- Closes the wiring space in the underside of a nylon carriage and keeps fingers and cloths off 12 V contacts. It comes off for service.
- Datum: the carriage's wafer-side edge (x 0) and front end (y 0), seen on its underside.
- To be covered: a board pocket, x 19.5 to 82.5, y 57.5 to 78.5; a lead bay, x 11 to 32, y 46.5 to 70; and a second bay as far as (97, 75). Plugs and leads lie wholly inside.
- The underside is flat from x 10 on, with M3 threads at (14, 80), (45, 53), (64, 38) and (94, 62).
- A lamp arm covers the underside up to y 47.5, as far as x 57.
- A swivel boss moves below the underside. Its rounded end, 18 mm in radius, comes as near as a centre at (103.8, 96.3).
- Load: wiping by hand, with isopropanol. 15 to 35 °C.
- 60 yearly.

Nothing in the wiring space stands out of the carriage, so a flat plate is enough. It is milled from 3 mm nylon sheet. Nylon cannot short the contacts, and it grows with moisture as the carriage does, so the holes stay in line.

The outline follows the neighbours. The edge at x 10 stops where the flat underside begins and still overlaps the lead bay by 1 mm. At y 48 the plate leaves 0.5 mm to the lamp arm, which covers the rest of that bay. Beyond the arm's end it widens forwards to y 33 and takes in the screw at (64, 38).

The rear edge slants from (99, 75) to (55, 89). A square corner at (99, 89) would lie only 8.7 mm from the centre of the boss's 18 mm end, and the boss would hit it. The slant leaves 3.7 mm.

The outer edge is rounded by 1 mm, so a cloth does not catch.

CAD program (build123d, mm):

```python
"""Wiring cover, in the carriage's x and y but seen from above: z 0 lies against the underside, and the rounded outer face looks down."""

from build123d import *

COVER_T, COVER_SCREWS = 3, [(14, 80), (45, 53), (64, 38), (94, 62)]
COVER_OUTLINE = [(10, 48, 3), (59, 48, 3.5), (59, 33, 3), (99, 33, 3), (99, 75, 3), (55, 89, 3), (10, 89, 3)]
CLEAR = {2: 2.4, 2.5: 2.9, 3: 3.4, 4: 4.5, 6: 6.6}
UP = (Align.CENTER, Align.CENTER, Align.MIN)
CUT = Mode.SUBTRACT


def shape(*corners):
    """A face from corners (x, y) or (x, y, radius)."""
    with BuildSketch(mode=Mode.PRIVATE) as face:
        Polygon(*[c[:2] for c in corners], align=None)
        for x, y, radius in (c for c in corners if len(c) == 3):
            fillet(face.vertices().sort_by_distance((x, y, 0))[0], radius)
    return face.sketch


def prism(face, start, end, plane=Plane.XY, rounded=0, ends=(-1,)):
    """A face drawn on a plane and extruded between two offsets; the edges of the named ends may be rounded."""
    with BuildPart(mode=Mode.PRIVATE) as solid:
        with BuildSketch(plane.offset(start)):
            add(face)
        extrude(amount=end - start)
        if rounded:
            fillet([e for end in ends for e in solid.faces().sort_by(Axis((0, 0, 0), plane.z_dir))[end].edges()], rounded)
    return solid.part


def holes(places, way, d, depth, sink=0, pointed=False):
    """Cuts holes from the places along a direction, countersunk at 90 degrees to the diameter sink; a pointed one ends in the drill's cone."""
    with Locations(*[Plane(place, z_dir=way) for place in places]):
        Cylinder(d / 2, depth, align=UP, mode=CUT)
        if sink:
            Cone(sink / 2, d / 2, (sink - d) / 2, align=UP, mode=CUT)
        if pointed:
            with Locations((0, 0, depth)):
                Cone(d / 2, 0, 0.3 * d, align=UP, mode=CUT)


def on_z(points, z):
    return [(x, y, z) for x, y in points]


Z = Vector(0, 0, 1)

with BuildPart() as cover:
    add(prism(shape(*COVER_OUTLINE), -COVER_T, 0, rounded=1, ends=(0,)))
    holes(on_z(COVER_SCREWS, 0), -Z, CLEAR[3], COVER_T)

result = cover.part
```
